Design the housing that carries a belt pulley at the end of a linear axis, 400 a year. Datum: x from the end plate's face, y from the module's centreline, z from the bed.

The pulley's axis runs along y at x 79, z 78.5. The pulley is 54 wide, centred at y 57.5, and 123 across with its belt, which leaves toward the end plate. Two 90 × 23 bearings sit at y 5.5 to 28.5 and 94 to 117. The second locates the shaft; the first must float.

End plate: M8 threads at (y, z) 16 and 104, 27 and 130; 8 mm dowels standing out 10 mm at (16, 108), (104, 108). Gearbox flange, on a face at y 139: an 89.96 spigot 5 long on the axis, and M10 screws entering 18 mm at ±67.5 (x), ±35 (z) from it. Outer cover: M4 screws at (14, 12), (130, 12), (130, 147), (14, 147).

Stay within y 0 to 139 and x 190. Belt pull reaches 12.5 kN, torque 250 Nm.

Both bearings and the gearbox spigot need one axis, so I run a single 90 H7 bore through the whole block and finish it in one pass. Circlip grooves either side of the outer bearing locate it, where shoulders would interrupt the bore. The inner bearing has no groove and floats.

The part is milled from a 6061-T6 block, 161 × 138 × 149, and anodised black. A pocket 60 × 137 runs from the end plate side to the cover side. It leaves 3 mm beside the pulley and about 7 mm over the belt, and gives access to the belt from outside.

The M8 screws run the length of the block beside the bore, with only 2 mm of wall at the closest point. Their counterbores stop 64 mm deep, because at the bore's widest place a 15 mm counterbore would break into it.

One dowel gets a round hole and the other a slot 11 long, so spacing errors don't jam the housing.

CAD program (build123d, mm):

```python
"""Drive housing."""

import math
from build123d import *

PITCH = {4: 0.7, 6: 1.0, 8: 1.25, 10: 1.5}
TAP_DRILL = {4: 3.3, 6: 5.0, 8: 6.8, 10: 8.5}
CLEARANCE = {4: 4.5, 8: 9.0, 10: 11.0}
RUN_OUT = 2.4  # pitches drilled below a thread
COUNTERBORE_D = 15
DOWEL_D = 8
DOWEL_SEAT_D = 7.98
DOWEL_DEPTH = 10.5
DOWEL_SLOT_L = 11
LEAD_IN = 0.5
FRAME_L = 1360
FRAME_H = 154
LANE_Y, AXIS_Z, DRIVE_X = 57.5, 78.5, 781
END_T = 22
END_Y = 139
END_Z = 5
HOUSING_L, HOUSING_Y, HOUSING_R = 161, 1, 2
HOUSING_X = FRAME_L / 2 + END_T
POCKET_W, POCKET_H, POCKET_R = 60, 137, 10.5
DRIVE_BOLTS = [(16, 27), (104, 27), (104, 130), (16, 130)]
HOUSING_DOWELS = [(16, 108), (104, 108)]
DRIVE_SINK = 64
COVER_THREAD = 10
DRIVE_COVER_HOLES = [(14, 12), (130, 12), (130, 147), (14, 147)]
BEARING_D = 90
BEARING_W = 23
CIRCLIP_GROOVE_D = 93.5
CIRCLIP_GROOVE_W = 3.15
OUTER_BEARING_Y = 94
HOUSING_CLIPS = [(OUTER_BEARING_Y, -1), (OUTER_BEARING_Y + BEARING_W, 1)]
FLANGE_BOLTS = (135, 70)
FLANGE_THREAD = 21
HANGING = (Align.CENTER, Align.CENTER, Align.MAX)


def corners(length, width):
    return [(-length / 2, -width / 2), (length / 2, -width / 2), (length / 2, width / 2), (-length / 2, width / 2)]


def outline(points):
    """A face through points (u, v) or (u, v, corner radius)."""
    with BuildSketch() as sketch:
        with BuildLine():
            Polyline(*[p[:2] for p in points], close=True)
        make_face()
        for radius in sorted({p[2] for p in points if len(p) > 2}):
            spots = [p[:2] for p in points if p[2:] == (radius,)]
            fillet([v for v in sketch.vertices() if any(math.dist((v.X, v.Y), s) < 1e-6 for s in spots)], radius)
    face = sketch.face()
    return face if face.normal_at().Z > 0 else -face


def rounded_box(u, v, width, height, radius):
    return outline([(u + a, v + b, radius) for a, b in corners(width, height)])


def along_x(face, start, end, mode=Mode.ADD):
    extrude(Plane.YZ.offset(start) * face, end - start, dir=(1, 0, 0), mode=mode)


def on_x(x, way, points):
    return [Plane((x, y, z), z_dir=(way, 0, 0)).location for y, z in points]


def on_y(y, way, points):
    return [Plane((x, y, z), x_dir=(-way, 0, 0), z_dir=(0, way, 0)).location for x, z in points]


def holes(places, diameter, depth, lead_in=0):
    with Locations(*places):
        Cylinder(diameter / 2, depth, align=HANGING, mode=Mode.SUBTRACT)
        if lead_in:
            Cone(diameter / 2, diameter / 2 + lead_in, lead_in, align=HANGING, mode=Mode.SUBTRACT)


def tapped(places, size, depth):
    holes(places, size, depth)
    holes(places, TAP_DRILL[size], depth + RUN_OUT * PITCH[size])


def counterbored(places, sink, depth):
    holes(places, COUNTERBORE_D, sink)
    holes(places, CLEARANCE[8], depth)


def dowel_holes(places, diameter=DOWEL_SEAT_D, depth=DOWEL_DEPTH):
    holes(places, diameter, depth, LEAD_IN)
    holes(places, DOWEL_D - 0.2, depth + 1)


def dowel_hole_and_slot(places):
    """The loose side of a pair of dowels: a round hole, and a slot that points at it."""
    hole, slot = places
    dowel_holes([hole], DOWEL_D)
    with BuildSketch(Plane(slot.position, slot.position - hole.position, slot.z_axis.direction)) as mouth:
        SlotOverall(DOWEL_SLOT_L, DOWEL_D)
    extrude(mouth.sketch, -DOWEL_DEPTH, mode=Mode.SUBTRACT)


def next_to(faces, width):
    """Where clips or grooves of that width begin, each on its side of a face."""
    return [face if way > 0 else face - width for face, way in faces]


def drive_outline():
    return rounded_box((HOUSING_Y + END_Y) / 2, (END_Z + FRAME_H) / 2, END_Y - HOUSING_Y, FRAME_H - END_Z, HOUSING_R)


DRIVE_AXIS = (DRIVE_X - HOUSING_X, AXIS_Z)
FLANGE_TAPS = [(DRIVE_AXIS[0] + x, AXIS_Z + z) for x, z in corners(*FLANGE_BOLTS)]

with BuildPart() as housing:
    along_x(drive_outline(), 0, HOUSING_L)
    along_x(rounded_box(LANE_Y, AXIS_Z, POCKET_W, POCKET_H, POCKET_R), 0, HOUSING_L, Mode.SUBTRACT)
    holes(on_y(END_Y, 1, [DRIVE_AXIS]), BEARING_D, END_Y - LANE_Y, LEAD_IN)
    holes(on_y(HOUSING_Y, -1, [DRIVE_AXIS]), BEARING_D, LANE_Y, LEAD_IN)
    for y in next_to(HOUSING_CLIPS, CIRCLIP_GROOVE_W):
        holes(on_y(y, -1, [DRIVE_AXIS]), CIRCLIP_GROOVE_D, CIRCLIP_GROOVE_W)
    tapped(on_y(END_Y, 1, FLANGE_TAPS), 10, FLANGE_THREAD)
    counterbored(on_x(HOUSING_L, 1, DRIVE_BOLTS), DRIVE_SINK, HOUSING_L)
    tapped(on_x(HOUSING_L, 1, DRIVE_COVER_HOLES), 4, COVER_THREAD)
    dowel_hole_and_slot(on_x(0, -1, HOUSING_DOWELS))

result = housing.part
```
